The gripper arm of our underwater vehicle needs its pressure housing, the long middle part between two end pieces. One a vehicle, 60 a year.

Positions in mm from the arm's tail face. The tail piece's flange ends at 5, the nose bush's flange begins at 314, and this part fills the space between them. Both have spigots for a 34.5 seal bore, the tail's up to 22.5 and the bush's from 286.4, with O-rings between 14 and 21.2 at the tail, and between 291 and 299.7 at the nose. Outward of 11.6 and 305.9 the spigots are thicker, 35.7, with a 2 long cone between. Three stainless M2.5 screws at 120° hold each end, at 9.5 and 308. Inside, a 33.2 barrel turns, beside a fixed cage of 33.5.

Two 15 wide clamps, bored to suit, grip it at 86 and 219. The arm's axis lies only 22 from its mounting plate. Depth is 150 m, 1.5 MPa; the jaws carry 15 N at 443. Salt water.

Pressure, the turning barrel and the nearby plate fix the wall between them. Drawn 6061 tube of 39 mm outside and 34 mm bore leaves 0.4 mm round the barrel and 2.5 mm to the mounting plate.

Its 2.5 mm wall would buckle at about 2 × 69,000/0.89 × (2.5/36.5)³ = 50 MPa if it didn't yield first, at some 35, so strength is ample. At the seal seats 2.25 mm are left, with 1.5 × 19.5/2.25 = 13 MPa. The payload's bending is small beside that.

Each end is bored to a 34.5 mm seal seat. The outermost part opens to 35.9 mm until it is past the screw holes, and a 2 mm cone leads down to the seat, so the O-rings never scrape over a hole's edge. The holes lie outside the seals.

They are countersunk, but the heads are flat and the tube is round, so their edges still stand 0.2 mm proud: √(19.5² + 2.8²) = 19.7. The wall there is 1.55 mm, as deep as the heads, and lets them sink no further. So the clamps go on before the screws. Anodising protects the tube from salt water, except where the stainless screws chafe through it in the countersinks; there the tube would corrode. So the screws go in with insulating paste, fresh each time.

The model, in FreeCAD:

```python
"""Arm tube."""

import math
import FreeCAD as App
import Part
from FreeCAD import Vector

MOUTH, PAST_HOLE, LEAD_IN = 1.4, 2.2, 2  # a seal bore is this much wider until so far past its screw holes; then a 20 degree cone, so long, leads the ring in
ARM_D, ARM_BORE, ARM_SEAT, ARM_FROM, ARM_TO = 39, 34, 34.5, 5, 314
TAIL_SCREW = 9.5
TAIL_SPIGOT = 22.5
ARM_SCREWS = (0, 120, 240)
SPINDLE_STEP = 286
BUSH_SCREW = 308


def polar(radius, degrees, z=0):
    return Vector(radius * math.cos(math.radians(degrees)), radius * math.sin(math.radians(degrees)), z)


def radial(d, z, angles):
    """Mouth and direction of holes round a cylinder."""
    return [(polar(d / 2, a, z), polar(-1, a)) for a in angles]


def countersink(at, along, m, depth):
    hole = Part.makeCylinder((m + 0.4) / 2, depth, at, along)
    return hole.fuse(Part.makeCone(1.12 * m, m / 2, 0.62 * m, at, along))


def turn(*corners):
    """Revolves an outline of (diameter, z) about z. A third value chamfers the corner."""
    points = []
    for k, (d, z, *edge) in enumerate(corners):
        corner = Vector(d / 2, 0, z)
        if not edge:
            points.append(corner)
            continue
        for other in (corners[k - 1], corners[(k + 1) % len(corners)]):
            step = Vector((other[0] - d) / 2, 0, other[1] - z).normalize()
            points.append(corner + step * edge[0])
    section = Part.Face(Part.makePolygon(points + points[:1]))
    return section.revolve(Vector(0, 0, 0), Vector(0, 0, 1), 360)


def seal_mouth(seat, end, inward, hole):
    """Corners of a bore from a tube's end to its seal seat."""
    wide = seat + MOUTH
    cone = hole + inward * PAST_HOLE
    return [(wide, end, 0.3), (wide, cone), (seat, cone + inward * LEAD_IN)]


def pressure_tube(outer, bore, seat, ends, shoulders, holes):
    """A tube with a seal seat in each end, up to the shoulders."""
    (start, end), (first, last) = ends, shoulders
    return turn((outer, start, 0.3), (outer, end, 0.3), *seal_mouth(seat, end, -1, holes[1]), (seat, last), (bore, last), (bore, first), (seat, first), *seal_mouth(seat, start, 1, holes[0])[::-1])


tube = pressure_tube(ARM_D, ARM_BORE, ARM_SEAT, (ARM_FROM, ARM_TO), (TAIL_SPIGOT + 1, SPINDLE_STEP - 1), (TAIL_SCREW, BUSH_SCREW))
for at, along in radial(ARM_D, TAIL_SCREW, ARM_SCREWS) + radial(ARM_D, BUSH_SCREW, ARM_SCREWS):
    tube = tube.cut(countersink(at, along, 2.5, 4))

result = tube
Part.show(result)
```
